The operator of a folding machine sets the fold angle by turning a ring with a pointer, and reads it on this part, which is fixed to the flat end cap in the ring's centre. The cap is 92 mm in diameter. Counted anticlockwise about its axis, the pointer stands at 7° for a fold of 0° and at 127° for 120°. Its tip reaches in to a radius of 42 mm, and its underside passes 1.9 mm above the cap. Blind M6 threads come up from behind to 2 mm below the cap's face, on a radius of 32.5 mm at 60°, 180° and 300°. Oily gloves and mill scale will rub the markings. One goes on each of 60 machines a year.

Markings that have to outlast gloves and scale should be cut into metal, not printed. A laser engraves them 0.3 mm deep in 1 mm aluminium 5052-H32 and cuts the outline in the same set-up. With 1 mm of thickness, 0.9 mm is left under the pointer.

The scale is a curved band between radii of 27 and 45 mm, just inside the cap's edge. Lines stand every 5° from 7° to 127°. They begin at a radius of 44 mm, where 5° is 3.8 mm, wide enough to read between. Each is 0.4 mm wide and 3.5 mm long, and every third is 6 mm long. Without figures the nine long lines would look alike, so that 45° and 90° would have to be counted out, and a miscount by one would set the fold 15° wrong. The figures 15, 30 and so on to 105 therefore stand at their long lines, engraved 3 mm high and centred on a radius of 35 mm, with their tops outward. They are made of straight strokes as wide as the lines. The widest, 105, takes 5.7 mm of the 9.2 mm from one long line to the next. 0° and 120° are the first and last lines and need none.

Two M4 screws hold it at 3° and 137°, beyond both ends of the markings and clear of the threads behind. They sit on a radius of 33 mm, where the pointer's tip does not reach.

The model, in CadQuery:

```python
"""Angle scale."""

from math import cos, radians, sin
import cadquery as cq

FOLD_ANGLE = 120
CLEAR = {3: 3.4, 4: 4.5, 5: 5.5, 6: 6.6, 8: 9, 10: 11, 12: 13.5, 16: 17.5, 20: 22}
POINTER_ANGLE = 97
SET_ANGLE = 90
SCALE_T, SCALE_R, SCALE_ZERO = 1, 44, POINTER_ANGLE - SET_ANGLE
TICKS = [(SCALE_ZERO + a, 3.5 if a % 15 else 6) for a in range(0, FOLD_ANGLE + 1, 5)]  # angle and length: one every 5 degrees, a long one every 15
SCALE_SCREWS = [(33 * cos(radians(a)), 33 * sin(radians(a))) for a in (3, 137)]
FIGURE_R, DIGIT_PITCH = 35, 2.3
STROKES = {  # of a digit 3 high and 1.7 wide: x and y of the middle, width and height
    "a": (0, 1.3, 1.7, 0.4), "b": (0.65, 0.65, 0.4, 1.7), "c": (0.65, -0.65, 0.4, 1.7), "d": (0, -1.3, 1.7, 0.4),
    "e": (-0.65, -0.65, 0.4, 1.7), "f": (-0.65, 0.65, 0.4, 1.7), "g": (0, 0, 1.7, 0.4), "i": (0, 0, 0.4, 3),
}
DIGITS = {"0": "abcdef", "1": "i", "3": "abcdg", "4": "bcfg", "5": "acdfg", "6": "acdefg", "7": "abc", "9": "abcdfg"}


def polar(r, angle, along=0):
    """The point at radius r and angle, moved along the tangent there."""
    c, s = cos(radians(angle)), sin(radians(angle))
    return (r * c - along * s, r * s + along * c)


# An arc-shaped slot, 18 wide, with round ends
mid_r, half_w = SCALE_R - 8, 18 / 2
start = SCALE_ZERO - 6
end = start + FOLD_ANGLE + 18
middle = (start + end) / 2

scale = (
    cq.Workplane("XY")
    .moveTo(*polar(mid_r + half_w, start))
    .threePointArc(polar(mid_r + half_w, middle), polar(mid_r + half_w, end))
    .threePointArc(polar(mid_r, end, half_w), polar(mid_r - half_w, end))
    .threePointArc(polar(mid_r - half_w, middle), polar(mid_r - half_w, start))
    .threePointArc(polar(mid_r, start, -half_w), polar(mid_r + half_w, start))
    .close()
    .extrude(SCALE_T)
)

# Engraved ticks
for angle, length in TICKS:
    tick = (
        cq.Workplane("XY", origin=(0, 0, SCALE_T))
        .transformed(rotate=(0, 0, angle))
        .center(SCALE_R - length / 2, 0)
        .rect(length, 0.4)
        .extrude(-0.3)
    )
    scale = scale.cut(tick)

# Engraved figures at the long ticks, their tops outward; the first and last tick need none
for value in range(15, FOLD_ANGLE, 15):
    digits = str(value)
    for k, digit in enumerate(digits):
        shift = DIGIT_PITCH * (k - (len(digits) - 1) / 2)
        for name in DIGITS[digit]:
            x, y, width, height = STROKES[name]
            stroke = (
                cq.Workplane("XY", origin=(0, 0, SCALE_T))
                .transformed(rotate=(0, 0, SCALE_ZERO + value - 90))
                .center(shift + x, FIGURE_R + y)
                .rect(width, height)
                .extrude(-0.3)
            )
            scale = scale.cut(stroke)

# Screw holes
screws = cq.Workplane("XY").pushPoints(SCALE_SCREWS).circle(CLEAR[4] / 2).extrude(SCALE_T)

result = scale.cut(screws)
```
